- Closes the gear pocket in the back of a gripper's body and holds the gear's wave washer.
- Datum: the face of the circlip that keeps the cover in; plus is inward.
- Seat: 22 mm bore, with a ledge at +5.0, where it narrows to 21 mm. Keys pressed into the body nearby may narrow the seat by 0.1 mm.
- Axle: 7.97 mm, its end at +4.9, fixed in the body.
- Wave washer: 8.2 x 14 mm, 25 N at its working height of 0.6 mm. The gear's face is at +9.9.
- The gear room holds grease and no pressure, and must breathe.
- A fitter must be able to draw the cover out, with no edge to grip.
- 500 a year.

The room must breathe, so the cover needs no seal, and its fit can be loose. I turn it from free-cutting steel and nickel-plate it against rust. Flange and axle hole come from one chucking.

The flange is 21.88 mm across. It still drops in when the keys have narrowed the seat by 0.1 mm, and the gap is the vent. It is 5 mm thick, which fills the space between circlip and ledge.

With a loose rim, the cover centres on the axle instead. An 8 mm hole, 6 mm deep, takes the axle's end. It can also back the axle up under overload.

A 14 mm boss reaches +9.3, which leaves the wave washer its 0.6 mm in front of the gear.

An M4 thread goes through the middle into the axle hole. A screw in it pushes on the axle and jacks the cover out.

The part in CadQuery (millimetres):

```python
"""Pinion cover. z = 0 is the outer face. The boss steadies the axle's end and carries the wave washer. It has no seal, so that the gear room stays vented."""

import cadquery as cq

BODY_T = 34
EDGE = 0.3
PINION_HUB_D = 14
PINION_L = 9
AXLE_D = 8
WAVE_H = 0.6
SEAT_D = 22
RING_SLOT = 1.1
RING_EDGE = 1.5
RING_DEPTH = RING_EDGE + RING_SLOT
PINION_COVER_PLAY = 0.12  # the guide keys, pressed in on either side, narrow its seat
PINION_COVER_D, PINION_COVER_T = SEAT_D - PINION_COVER_PLAY, 5
PINION_COVER_L = BODY_T / 2 - RING_DEPTH - PINION_L / 2 - WAVE_H
PINION_COVER_HOLE_L, COVER_PULLER_M = 6, 4


cover = (
    cq.Workplane("XY")
    .circle(PINION_COVER_D / 2)
    .extrude(PINION_COVER_T)
    .edges("%CIRCLE")
    .chamfer(EDGE)
    .faces(">Z")
    .workplane()
    .circle(PINION_HUB_D / 2)
    .extrude(PINION_COVER_L - PINION_COVER_T)
    # a screw in the small hole's thread jacks the cover off the axle
    .faces(">Z")
    .workplane()
    .cboreHole(COVER_PULLER_M, AXLE_D, PINION_COVER_HOLE_L)
)
cover = cover.faces(">Z").edges(cq.selectors.RadiusNthSelector(0)).chamfer(EDGE)
cover = cover.faces("<Z").edges(cq.selectors.RadiusNthSelector(0)).chamfer(EDGE)

result = cover
```
